A three-wheel bogie rocks on the end of a suspension lever; this part is the lever's half of that joint.

- The lever is a pair of 5 mm steel plates, 18 mm apart, each with a 34.3 mm hole for the part.
- The bogie's own plates stand 48 mm apart. The joint must turn freely between them with 0.25 mm of play at each end.
- A 20 mm pin passes through. It runs in two flanged bronze bushes, 24 mm outside and 16 mm long, of which 2 mm is flange.
- The bushes need grease from a standard M6 nipple.
- Load: 910 N standing, 2,250 N with the suspension fully closed, with rocking of up to 38 degrees in all.
- It works close to the ground in mud.
- 400 a year.

Two flanges and the end play take 4.5 mm of the 48 mm gap, which leaves a tube 43.5 mm long. It is turned from S355, because it is welded through both lever plates and ties them together.

The outside is 34 mm, to enter the plates' holes. The bore is 24 mm for the bushes, which leaves a 5 mm wall, enough for a short M6 thread.

Each bush goes 14 mm in, so a 15.5 mm chamber stays open between them. The nipple's hole enters at mid-length, straight into that chamber, and grease works outward through both bushes.

With the suspension closed the bushes see 2,250 / (20 x 32) = 3.5 MPa, light for bronze. Welding pulls the tube out of round, so the bore is reamed after it.

The part in OpenSCAD (millimetres):

```openscad
// Bogie boss.

$fn = 96;

BOGIE_GAP = 48;
BOSS_D = 34;
BUSH_D = 24;
BUSH_FLANGE = 2;
END_PLAY = 0.25;
eps = 0.01;

// A plain bush on z = 0 with broken edges.
module tube(outside, bore, length, edge = 0.5) {
    ro = outside / 2;
    ri = bore / 2;
    rotate_extrude()
        polygon([
            [ri + edge, 0],
            [ro - edge, 0],
            [ro, edge],
            [ro, length - edge],
            [ro - edge, length],
            [ri + edge, length],
            [ri, length - edge],
            [ri, edge]
        ]);
}

function boss_length(gap) = gap - 2 * (BUSH_FLANGE + END_PLAY);

gap = BOGIE_GAP;

difference() {
    tube(BOSS_D, BUSH_D, boss_length(gap));
    translate([0, 0, boss_length(gap) / 2])
        rotate([0, 90, 0])
            cylinder(r = 3, h = BOSS_D / 2 + eps);  // M6
}
```
